This is the lower skin of a rover's body, one a year. It keeps dust and grit off the electronics and carries only the two light shells, which rest on four 5 mm ABS strips glued inside its rim, with their upper faces at z = 0; a separate plate outside it takes the stones.

Datum: middle of the pivot axis, x ahead, y left, z up. Two upper shells meet it at z = 0, on the outline |x/840|^2.8 + |y/450|^2.8 = 1. The aluminium frame's underside is at z = -242. M6 screws in 9 mm steel collars pass the skin at (-85 and 140, -60 and 80), (±340, ±178) and (0, ±285). The drill needs a 150 mm opening at the origin. A 52 mm sleeve leaves each flank on the y axis.

Inside, trays at z = -155 reach y = ±358 at x = ±480, and y = ±215 at x = ±690. The outer plate needs a flat belly 770 x 610 mm with 200 mm corners. Temperature: -10 to 40 °C.

A large, lightly loaded shell needed once suits sheet formed over a single raised tool. I use 3 mm ABS, which is tough and trims easily. The sides lean 3 degrees at the rim so that the skin leaves the tool.

The belly is flat at z = -245, so the skin lies between frame and outer plate. Towards both ends the floor rises to the rim, but stays below the trays. The rim is trimmed 0.2 mm short of the joint.

ABS grows more than the aluminium frame: over 25 K, about 0.6 mm at the farthest screws, 384 mm from the centre. The ten screw holes are therefore 12 mm, which leaves 1.5 mm round each collar. The 150 mm drill opening is cut through the belly, and a half-round notch, 60 mm across, at each flank clears the sleeve by 4 mm.

CAD program (CadQuery, mm):

```python
"""Underbody. Built belly up."""

import math
import cadquery as cq

BODY_HALF_L, BODY_HALF_W, BELLY = 840, 450, 245
PLAN_FULLNESS = 2.8  # 2 is an ellipse
NOSE_FLAT = 40  # half width of the flat that closes each end
SKIN_DRAFT, SEAM = 3, 0.2  # each skin is trimmed SEAM short of the joint
SKIN_WALL = 3
UNDER_ROWS = [(0, 256, 5), (280, 254, 5), (400, 244, 4.8), (535, 220, 4.4), (670, 186, 3.9), (772, 142, 3.3), (820, 92, 2.7), (BODY_HALF_L, 0, 2)]
PIVOT_NOTCH = 60  # the opening round each pivot
SPOIL_D = 150  # the opening in the belly round the drill
BELLY_SCREWS = [(x, y) for x in (-85, 140) for y in (-60, 80)]
BELLY_POST_X = 340
BELLY_SCREW_HOLE = 12
UPRIGHT_Y = 178
BLOCK_SCREW_Y = 285


def oval(turn, fullness):
    """A point on a unit oval: a circle at a fullness of 2, nearly square at 6."""
    return tuple(math.copysign(abs(v) ** (2 / fullness), v) for v in (math.cos(turn), math.sin(turn)))


def half_width(x):
    return BODY_HALF_W * max(1 - abs(x / BODY_HALF_L) ** PLAN_FULLNESS, 0) ** (1 / PLAN_FULLNESS)


def evenly(points, count):
    """count points at even steps along a chain of points."""
    run = [0]
    for a, b in zip(points, points[1:]):
        run.append(run[-1] + math.dist(a, b))
    steps = [run[-1] * k / (count - 1) for k in range(count)]
    spots = [(min(sum(r <= s for r in run), len(run) - 1), s) for s in steps]
    return [tuple(u + (v - u) * (s - run[i - 1]) / (run[i] - run[i - 1]) for u, v in zip(points[i - 1], points[i])) for i, s in spots]


def stations(rows, count):
    """Sections (x, half width, height, fullness) at even steps from the pivots to the end, on curves through the rows that never overshoot them."""
    marks = [x - half_width(x) for x, *_ in rows]
    steps = [b - a for a, b in zip(marks, marks[1:])]
    rates = [[(v - u) / h for u, v in zip(a[1:], b[1:])] for a, b, h in zip(rows, rows[1:], steps)]
    slopes = [rates[0], *([2 * p * q / (p + q) if p * q > 0 else 0 for p, q in zip(a, b)] for a, b in zip(rates, rates[1:])), rates[-1]]
    fine = []
    for i in range(2000):
        x = BODY_HALF_L * math.sin(i * math.pi / 4000)
        k = sum(mark <= x - half_width(x) for mark in marks) - 1
        h = steps[k]
        t = (x - half_width(x) - marks[k]) / h
        if half_width(x) > NOSE_FLAT:
            fine.append((x, half_width(x), *((1 + 2 * t) * (1 - t) ** 2 * a + t * (1 - t) ** 2 * h * p + t * t * (3 - 2 * t) * b + t * t * (t - 1) * h * q
                                            for a, b, p, q in zip(rows[k][1:], rows[k + 1][1:], slopes[k], slopes[k + 1]))))
    return evenly(fine, count)


def skin(sections, wall=0, foot=8):
    """The solid over the seam that is lofted through the sections, or with wall the room inside it. Its sides run on for foot under the seam."""
    lean, grid = math.tan(math.radians(SKIN_DRAFT)), []
    for x, width, height, fullness in sections:
        arch = [(width * c, (height + foot) * s - foot) for c, s in (oval(k * math.pi / 600, fullness) for k in range(601))]
        grid.append([cq.Vector(x * (1 - lean * z / BODY_HALF_L), y * (1 - lean * z / BODY_HALF_W), z) for y, z in evenly(arch, 31)])
    wires = []
    for i, row in enumerate(grid):
        before, after = grid[max(i - 1, 0)], grid[min(i + 1, len(grid) - 1)]
        points = [p + (after[k] - before[k]).cross(row[min(k + 1, len(row) - 1)] - row[max(k - 1, 0)]).normalized() * wall for k, p in enumerate(row)]
        if i in (0, len(grid) - 1):  # the closed ends are flat
            points = [cq.Vector(sections[i][0] * (1 - lean * p.z / BODY_HALF_L) - math.copysign(wall, p.x), p.y, p.z) for p in points]
        wires.append(cq.Wire.assembleEdges([cq.Edge.makeSpline(points, parameters=list(range(len(points)))), cq.Edge.makeLine(points[-1], points[0])]))
    return cq.Solid.makeLoft(wires)


def under_skin(wall=0):
    half = stations(UNDER_ROWS, 30)
    below_belly = cq.Workplane("XY").box(3 * BODY_HALF_L, 3 * BODY_HALF_W, 2 * (BELLY - wall))
    return cq.Workplane(obj=skin([(-x, *rest) for x, *rest in half[:0:-1]] + half, wall)).intersect(below_belly)


BELLY_POSTS = [(end * BELLY_POST_X, side * UPRIGHT_Y) for end in (1, -1) for side in (-1, 1)]
BELLY_FIXINGS = BELLY_SCREWS + BELLY_POSTS + [(0, side * BLOCK_SCREW_Y) for side in (-1, 1)]

above_seam = cq.Workplane("XY", origin=(0, 0, SEAM)).box(3 * BODY_HALF_L, 3 * BODY_HALF_W, 2 * BELLY, centered=(True, True, False))
pivot_notches = cq.Workplane("XZ").circle(PIVOT_NOTCH / 2).extrude(1.5 * BODY_HALF_W, both=True)

result = (
    under_skin()
    .intersect(above_seam)
    .cut(under_skin(SKIN_WALL))
    .cut(pivot_notches)
    .copyWorkplane(cq.Workplane("XY", origin=(0, 0, BELLY)))
    .circle(SPOIL_D / 2)
    .cutBlind(-SKIN_WALL)
    .copyWorkplane(cq.Workplane("XY", origin=(0, 0, BELLY)))
    .pushPoints([(x, -y) for x, y in BELLY_FIXINGS])
    .circle(BELLY_SCREW_HOLE / 2)
    .cutBlind(-SKIN_WALL)
)
```
